Under each side of a refrigerator cabinet, a front and a rear castor are bolted up through a 0.6 mm base sheet into this part, which lies on the sheet and is then buried in foam, out of reach for good. Along its centreline, measured from the cabinet's front face, M8 × 16 bolts enter 30 mm to either side at 14, 94, 695 and 775 mm, and reach 11.4 mm above the sheet. A castor bears up to 1,216 N, and the front one's wheel trails its swivel by 38 mm in any direction. At the front the part also anchors a 76 mm wide tapped plate, whose rear face is at 5.6 mm and whose lower edge is 2.9 mm above the sheet; on the hinged side this brings in the door's 196 N, acting 43 mm ahead of the cabinet. The base sheet's rear flange is at 793 mm and the side flange 56 mm outward. The yearly quantity is 4,000, two per cabinet.

A 0.6 mm sheet is thinner than one 1.25 mm turn of M8 thread, so the castors need metal behind it. I make that one S235 bar for both castors of a side, 84 mm wide and 8 mm thick, which gives each bolt a thread one diameter long.

With the front wheel turned sideways, the moment is 1,216 N × 38 mm = 46 N m. Across bolts 60 mm apart that is 770 N, or 385 N for each of two bolts.

The bar starts at 5.6 mm, flat against the tapped plate, and overlaps it by 5.1 mm in height for a weld. The door's load so runs into a bar held by eight bolts instead of into the skin. It ends at 787 mm, 6 mm clear of the rear flange.

Between the castors a slot of 290 × 48 mm takes out 0.84 kg. The outline is laser cut and the holes tapped; zinc plating follows the welding.

CAD program (build123d, mm):

```python
"""Castor bar."""

from build123d import *

SHEET = 0.6
AXLES = (54, 735)
PLATE_T = 5
BAR_T = 8
SIDES = (-1, 1)
CASTOR_HOLES = [Pos(30 * i, 40 * j) for i in SIDES for j in SIDES]
CUT = Mode.SUBTRACT


def block(x0, x1, y0, y1, z0, z1, mode=Mode.ADD):
    with Locations((x0, y0, z0)):
        Box(x1 - x0, y1 - y0, z1 - z0, align=Align.MIN, mode=mode)


def holes(places, d, reach=12):
    with Locations(*places):
        Cylinder(d / 2, 2 * reach, mode=CUT)


with BuildPart() as p:
    block(-42, 42, SHEET + PLATE_T, AXLES[1] + 52, 0, BAR_T)
    holes([Pos(0, y) * h for y in AXLES for h in CASTOR_HOLES], 8)
    with BuildSketch(), Locations((0, 300)):  # saves weight
        SlotOverall(290, 48, rotation=90)
    extrude(amount=BAR_T, mode=CUT)

result = p.part
```
